Requirements for a diagonal brace in the welded stand of a palletizing robot:

- Each side of the stand is a frame of 100 mm square tube, 880 mm wide between its legs and 1407 mm high between its rails.
- Four braces stiffen each side, one across each corner, from the middle of a leg to the middle of a rail.
- Neighbouring braces meet almost end to end. Leave at least 5 mm between them on the leg and 15 mm on the rail.
- The weld needs room on both sides of the brace, within the 100 mm faces.
- Axial load up to 25 kN, pushing or pulling, when the arm is stopped hard.
- Painted with the stand; hosed down in use.

Quantity: 3200 a year.

At 3200 a year, one shape should serve all sixteen places. The four corners of a side are mirror images, so a symmetrical tube with two plain mitres fits each of them when turned over.

I take 80 mm square tube of S235. It leaves 10 mm on each side for the weld, where the 100 mm tubes round off. With a 6 mm wall it has about 1680 mm², so 25 kN is only 15 MPa. The brace is there for stiffness.

It rises at 58.5°. The centreline is 731 mm long and meets the rail 382 mm from the leg. The slanted ends then leave about 7 mm between neighbours on the leg and 22 mm on the rail.

The saw cuts one end 58.5° from square, for the leg, and the other 31.5°, for the rail.

The part in FreeCAD (millimetres):

```python
"""Pedestal brace."""

import math
import FreeCAD as App
import Part
from FreeCAD import Vector

PEDESTAL_H = 1750

TUBE = 100
BRACE = 80
TUBE_WALL = 6
TOP_T = 23
LOW_RAIL = 170
BRACE_ANGLE, BRACE_GAP = 58.5, 80
HIGH_RAIL = PEDESTAL_H - TOP_T - TUBE / 2
BRACE_L = ((HIGH_RAIL - LOW_RAIL - TUBE) / 2 - BRACE_GAP) / math.sin(math.radians(BRACE_ANGLE))


def make_rounded_bar(wide, high, long, radius):
    bar = Part.makeBox(wide, high, long, Vector(-wide / 2, -high / 2, -long / 2))
    return bar.makeFillet(radius, [e for e in bar.Edges if e.BoundBox.ZLength > long / 2])


def make_tube(wide, high, long):
    outer = make_rounded_bar(wide, high, long, 2 * TUBE_WALL)
    inner = make_rounded_bar(wide - 2 * TUBE_WALL, high - 2 * TUBE_WALL, long, TUBE_WALL)
    return outer.cut(inner)


def make_pedestal_brace():
    tube = make_tube(BRACE, BRACE, BRACE_L + 200)
    # Side view of the mitred length, wider than the tube
    low = BRACE * math.tan(math.radians(BRACE_ANGLE))
    high = BRACE * math.tan(math.radians(90 - BRACE_ANGLE))
    outline = Part.makePolygon([
        Vector(-BRACE, -BRACE, -BRACE_L / 2 + low),
        Vector(BRACE, -BRACE, -BRACE_L / 2 - low),
        Vector(BRACE, -BRACE, BRACE_L / 2 + high),
        Vector(-BRACE, -BRACE, BRACE_L / 2 - high),
        Vector(-BRACE, -BRACE, -BRACE_L / 2 + low),
    ])
    return tube.common(Part.Face(outline).extrude(Vector(0, 2 * BRACE, 0)))


result = make_pedestal_brace()
Part.show(result)
```
